A side door of a small cargo vehicle opens right down to the floor. Along the bottom of the opening we need a piece that the door seals against and that crates can slide over. The vehicle has two such doors, and 400 pieces are needed a year.

Measured from the floor's top face and inward from the side wall's inner face:
- The opening is 770 long at floor level
- The frame posts at both ends reach 16 into the opening, and are mitred at 45 degrees at the floor; their sealing face lies 29.5 inward, and the sill's must be flush with it
- The seal is a 10 × 10 adhesive foam strip
- The floor is 3 mm aluminium sheet, 5052
- A floor hatch, 3 high, begins 136.5 inward
- A crate with a 400 mm edge is dragged across with up to 1,000 N on that edge
- Rain outside, grit and wet crates inside

The seal wants an upright face, the crate wants no step. A single profile does both: a wall 16 mm high faces the door, and behind it a ramp falls over 48 mm to a toe 1 mm thick, at about 17 degrees. A flat 4.5 mm wide joins them, so the crate does not ride on a sharp edge. The toe ends 82 mm inward, well short of the hatch.

The section is constant, so I extrude it in 6063-T6; folded sheet could not taper to the thin toe. The ramp is hollow underneath and about 2 mm thick. With 2.5 N/mm across its 43 mm span it bends to 2.5 × 43 / 4 = 27 N mm per mm, or 40 MPa.

Both ends are mitred at 45 degrees, 770 mm long at the floor and 738 at the top, so the sealing face runs on round the corners into the posts. The sill is welded to the floor.

The part in OpenSCAD (millimetres):

```openscad
// Door sill, drawn on its side: x runs out of the box, y down and z along the sill.
//
// The origin lies on the floor's top face, at the side wall's inner face and the middle of the opening.

$fn = 96;

DOOR_W = 770;
SILL_TOP = 4.5;  // a crate slides up its ramp and out
SILL_RAMP = 48;
SILL_WALL = 2;
JAMB_DEEP = 32;
JAMB_LAP = 16;
JAMB_FOOT = 28;
JAMB_WALL = 2.5;

SILL_FACE = JAMB_WALL - JAMB_DEEP;
SILL_TOE = SILL_FACE - SILL_TOP - SILL_RAMP;
SILL = [
    [SILL_FACE, 0],
    [SILL_FACE, -JAMB_LAP],
    [SILL_FACE - SILL_TOP, -JAMB_LAP],
    [SILL_TOE, -1],
    [SILL_TOE, 0],
    [SILL_TOE + 5, 0],
    [SILL_FACE - SILL_TOP, SILL_WALL - JAMB_LAP],
    [-JAMB_DEEP, SILL_WALL - JAMB_LAP],
    [-JAMB_DEEP, 0]
];

// Extrudes a sketch in y and z along x, out of the box.
module along(x, depth) {
    translate([x, 0, 0])
        rotate([90, 0, 90])
            linear_extrude(height = depth)
                children();
}

// A length of one of the door frame's profiles, mitred at both ends.
module jamb(length, profile) {
    far = JAMB_FOOT + 1;
    intersection() {
        linear_extrude(height = 2 * length, center = true)
            polygon(profile);
        along(SILL_TOE - 1, 2 - SILL_TOE)
            polygon([
                [-far, far - length / 2],
                [far, -far - length / 2],
                [far, far + length / 2],
                [-far, length / 2 - far]
            ]);
    }
}

jamb(DOOR_W, SILL);
```
